When the conveyor is set for narrow packs, the end of a turning hexagon shaft comes out behind the rear rail. Hands and sleeves must not reach it.

- Take the rail's rear face as y 0, positive backward, and the shaft's axis as x 0. The shaft is 10 mm across flats and turns at up to 170 rpm.
- Its end stands anywhere from y -4 to y 76.
- A flat steel plate lies 32 mm below the axis. It has M4 threads at x ±38, y 44.
- A bearing ring, 48 mm in diameter, stays on the rail and stands out 2 mm; a hub in its middle reaches y 4.

The cover stays put while the shaft moves in and out. It sees an occasional knock and wiping down. 100 a year.

The shaft needs a tunnel that is closed at the far end and open toward the rail. I fold it from one piece of 1.5 mm stainless steel 304, laser cut and tumbled, so it has no sharp edges and needs no paint.

It starts at y 7, 3 mm behind the hub and 5 behind the ring's face, which leaves a slot of 5 to 7 mm, too narrow for a finger to reach the hub. The end wall's inner face is at y 82.5, so the shaft has 6.5 mm to spare at its furthest.

Inside, the tunnel is 53 mm wide, a little more than the ring in front of it. It stands 52 mm high, which leaves over 12 mm above the hexagon.

Two feet turn outward to x ±46 and take the M4 screws at ±38, where a key reaches them from above. The end wall stops 3 mm above the plate.

CAD program (CadQuery, mm):

```python
"""Shaft cap. Covers the shaft's end, which comes out behind the rear rail as the rails close; its feet lie on z = 0, 32 below the shaft's axis.
Here y = 0 runs through the screws, 44 behind the rail's rear face."""

import cadquery as cq

SHELL = 1.5
SHAFT_CAP = (74, 56, 52)
SHAFT_CAP_FOOT = 18
SHAFT_CAP_SCREWS = (-38, 38)
CLEAR = {3: 3.4, 4: 4.5, 5: 5.5, 6: 6.6, 8: 9, 12: 13}

length, width, height = SHAFT_CAP
bend = 2 * SHELL  # outer radius of the square bends
right, rear = width / 2 - bend, length / 2
side = width / 2
foot = side + SHAFT_CAP_FOOT

# Top, side and foot: one half of the bent sheet, then its mirror image
cap = (
    cq.Workplane("XZ")
    .moveTo(0, height)
    .lineTo(right, height)
    .tangentArcPoint((side, height - bend), relative=False)
    .lineTo(side, bend)
    .tangentArcPoint((side + SHELL, SHELL), relative=False)
    .lineTo(foot, SHELL)
    .lineTo(foot, 0)
    .lineTo(side + SHELL, 0)
    .tangentArcPoint((side - SHELL, bend), relative=False)
    .lineTo(side - SHELL, height - bend)
    .tangentArcPoint((right, height - SHELL), relative=False)
    .lineTo(0, height - SHELL)
    .close()
    .extrude(length / 2, both=True)
    .mirror("YZ", union=True)
)

# Rear wall, folded down from the top
back = (
    cq.Workplane("YZ")
    .moveTo(0, height)
    .lineTo(rear, height)
    .tangentArcPoint((rear + bend, height - bend), relative=False)
    .lineTo(rear + bend, bend)
    .lineTo(rear + SHELL, bend)
    .lineTo(rear + SHELL, height - bend)
    .tangentArcPoint((rear, height - SHELL), relative=False)
    .lineTo(0, height - SHELL)
    .close()
    .extrude(right, both=True)
)

screws = (
    cq.Workplane("XY")
    .pushPoints([(x, 0) for x in SHAFT_CAP_SCREWS])
    .circle(CLEAR[4] / 2)
    .extrude(SHELL)
)

result = cap.union(back).cut(screws)
```
